- Ties together the two ears of a hinge flange, through a barrel full of springs.
- The ears' outer faces are 100 mm apart. The lower ear's hole is 6.15 mm; in the upper one sits a sleeve with a 6.4 mm bore.
- Between them it passes a thrust bearing with a 6 mm bore and a sliding cam with a 6.15 mm hole.
- A cap closes each end, with a blind M5 thread 8.2 mm deep from its face.
- A compression spring in the barrel pushes the caps apart with up to 250 N.
- Tightening the caps must not pinch the ears, or the hinge would bind.
- Greased, indoors. 4,800 a year.

The caps need a fixed distance of their own, so the axle has a shoulder at each end, 100 mm apart. Each cap runs up against its shoulder just as it reaches the ear, and more torque doesn't squeeze the hinge.

The shaft is 5.9 mm, which slips through the bearing's 6 mm bore. Beyond the shoulders stand M5 studs 7 mm long. They are shorter than the caps' threads, so the shoulder always seats first. A relief 3.8 mm across and 1.5 mm wide lets the thread run out before the shoulder. It is the weakest section: the spring's 250 N on 11.3 mm² is 22 MPa, and tightening the caps adds to that.

With so little load, easy cutting decides the steel: free-cutting 11SMnPb30, turned from bright bar and zinc plated. Both ends are alike, so it can't be fitted the wrong way round.

The part in CadQuery (millimetres):

```python
"""Axle. It takes the cam spring's pull; the caps seat on its shoulders, with threadlocker."""

import cadquery as cq

EAR_Z = 48
SHEET = 2
CHAMFER = 0.5
AXLE, STUD, STUD_L, RELIEF = 5.9, 5, 7, (3.8, 1.5)  # M5 ends

shoulder = EAR_Z + SHEET
axle = (
    cq.Workplane("XZ")
    .polyline([
        (0, 0),
        (AXLE / 2, 0),
        (AXLE / 2, shoulder),
        (RELIEF[0] / 2, shoulder),
        (RELIEF[0] / 2, shoulder + RELIEF[1]),
        (STUD / 2, shoulder + RELIEF[1]),
        (STUD / 2, shoulder + STUD_L - CHAMFER),
        (STUD / 2 - CHAMFER, shoulder + STUD_L),
        (0, shoulder + STUD_L),
    ])
    .close()
    .revolve(360, (0, 0, 0), (0, 1, 0))
    .mirror("XY", union=True)
)

result = axle
```
